A fan wheel of less than 7 kg hangs from a vertical motor shaft, and this part joins the two, centred well enough for 3,450 rpm. Below its 40 mm shoulder the shaft is 34.912 mm across (1 3/8 in less 0.013 mm) and 85.7 mm long, with a 7.94 mm square key along its last 60 mm and an M10 thread in its end for a bolt and a 56 mm washer; the wheel's aluminium disc is 8 mm thick, has a 66 mm H7 bore and six 9 mm holes on a 96 mm circle, and its underside must lie 27 mm below the shoulder, while a fixed plate begins 5.5 mm above the shoulder. Torque is 15.5 N m running and 35 N m at starting, the air is oily, and the yearly need is 120.

Balance depends on the bore, the disc's seat and the flange face running true to one another, so all three are turned in one chucking, from C45 bar.

- **Seat:** 66.05 mm, a press fit in the disc. The 64 mm body below passes the bore freely, and a 3 mm taper leads the seat in.
- **Flange:** 120 mm across and 10 mm thick, on top of the disc, with six M8 threads.
- **Neck:** 48 mm across, it rises to the shaft's shoulder and so sets the wheel's height.
- **Length:** 87 mm, which is 1.3 mm more than the shaft. The end washer therefore bears on the hub and draws it up against the shoulder.
- **Keyway:** it runs right through, so it can be broached. At starting the key bears with 35 / 0.0175 = 2.0 kN on about 60 x 4 mm, or 8 MPa.

Two M8 set screws, one over the key and one square to it, take up the play. Blackening protects the steel without building up on the fits.

The part in CadQuery (millimetres):

```python
"""Wheel hub. Keyed hub 1 3/8 in; its seat is pressed into the wheel's disc, and its neck bears on the shoulder of the motor shaft.

Z points up the shaft; z = 0 is the underside of the disc, and the shoulder is at z = 27.
"""

from math import sqrt
import cadquery as cq
from cadquery.selectors import RadiusNthSelector

WHEEL_T = 8
HUB_D, HUB_L, HUB_FLANGE_D, HUB_FLANGE_T, HUB_NECK_D, HUB_TOP = 64, 60, 120, 10, 48, 27
HUB_SEAT_D = 66.05
HUB_CIRCLE = 96
HUB_BOLTS = 6
HUB_BOLT_START = 45
SET_SCREW_Z = -38
HUB_CHAMFER = 1
HUB_LEAD_IN = 0.5
SHAFT_D = 34.925
KEY = 7.94
KEY_MID = sqrt(SHAFT_D**2 - KEY**2) / 2
KEYWAY_W, KEYWAY_TO = KEY + 0.04, KEY_MID + KEY / 2 + 0.2


bore, spigot, seat, flange, neck, top = SHAFT_D / 2, HUB_D / 2, HUB_SEAT_D / 2, HUB_FLANGE_D / 2, HUB_NECK_D / 2, WHEEL_T + HUB_FLANGE_T
piece = (
    cq.Workplane("XZ")
    .polyline([(bore, -HUB_L), (spigot, -HUB_L), (spigot, -3 * HUB_CHAMFER), (seat, 0), (seat, WHEEL_T), (flange, WHEEL_T), (flange, top),
               (neck, top), (neck, HUB_TOP), (bore, HUB_TOP)])
    .close()
    .revolve(360, (0, 0, 0), (0, 1, 0))
)
piece = piece.edges(RadiusNthSelector(-1)).chamfer(HUB_CHAMFER)
piece = piece.faces("<Z").edges(RadiusNthSelector(-1)).chamfer(HUB_CHAMFER)
piece = piece.faces(">Z").edges(RadiusNthSelector(-1)).chamfer(HUB_CHAMFER)
piece = piece.edges(RadiusNthSelector(0)).chamfer(HUB_LEAD_IN)

keyway = cq.Workplane("XY").center(KEYWAY_TO / 2, 0).rect(KEYWAY_TO, KEYWAY_W).extrude(HUB_L, both=True)
bolts = (
    cq.Workplane("XY")
    .polarArray(HUB_CIRCLE / 2, HUB_BOLT_START, 360, HUB_BOLTS)
    .circle(8 / 2)
    .extrude(HUB_TOP)
)
screw_x = cq.Workplane("YZ").center(0, SET_SCREW_Z).circle(8 / 2).extrude(HUB_D)
screw_y = cq.Workplane("XZ").center(0, SET_SCREW_Z).circle(8 / 2).extrude(-HUB_D)

result = piece.cut(keyway).cut(bolts).cut(screw_x).cut(screw_y)
```
